A small circuit board in a combat robot carries lamps that must be seen through the robot's clear side. It therefore stands well out from the wall behind it, on two posts. Design the post.

- Wall: 6 mm aluminium, with two 4.5 mm holes 54 mm apart, reached from behind.
- Board: 1.6 mm thick, with 4.3 mm holes at the same spacing. Its back lies 100 mm from the wall's face.
- A plug on the board's back comes within 14 mm of one post's axis.
- Board and plugs weigh about 30 g and see shocks of 40 g in any direction.
- The board comes off from the front without loosening the posts.
- Two posts are needed a year.

The load is small: 0.03 kg at 40 g is 12 N, or 6 N a post. At the foot that makes 0.6 N·m. The post's own 20 g adds 8 N at half its height, or 0.4 N·m. Together that is 1 N·m, some 10 MPa in a 10 mm bar. Strength doesn't set the diameter. What counts is a flat foot wide enough to stand square on the wall, and metal round an M4 thread; 10 mm gives 3 mm all round it and stays 9 mm clear of the plug.

The post is bright 6061 bar, faced to 100 mm on the lathe. Both ends are tapped M4, 12 mm deep, so one screw comes through the wall from behind and another through the board from the front. Each end can be undone alone. The outer edges have a 0.5 mm chamfer. Both ends are the same, so it can't be fitted the wrong way round.

The part in FreeCAD (millimetres):

```python
"""Board post."""

import math
import FreeCAD as App
import Part
from FreeCAD import Vector


def tan(a):
    return math.tan(math.radians(a))


PITCH = {3: 0.5, 4: 0.7, 5: 0.8, 6: 1, 8: 1.25, 12: 1.75}
LEAD = 0.5  # lead-in chamfer
BOARD_POST_D = 10
BOARD_POST = 100


def drill_depth(d, depth):
    return depth + 3 * PITCH[d]


def tapped(origin, direction, d, depth):
    """A blind tapped hole from origin along direction."""
    core, deep = round(d - PITCH[d], 1) / 2, drill_depth(d, depth)
    thread = Part.makeCylinder(d / 2, depth, origin, direction)
    drill = Part.makeCylinder(core, deep, origin, direction)
    tip = Part.makeCone(core, 0, core / tan(59), origin + direction * deep, direction)
    return thread.multiFuse([drill, tip]).removeSplitter()


BOARD_PILLAR = (BOARD_POST_D, BOARD_POST, 4, 12)


def post(d, length, thread, depth):
    bar = Part.makeCylinder(d / 2, length)
    rims = [e for e in bar.Edges if isinstance(e.Curve, Part.Circle)]
    bar = bar.makeChamfer(LEAD, rims)
    bar = bar.cut(tapped(Vector(0, 0, 0), Vector(0, 0, 1), thread, depth))
    return bar.cut(tapped(Vector(0, 0, length), Vector(0, 0, -1), thread, depth))


result = post(*BOARD_PILLAR)
Part.show(result)
```
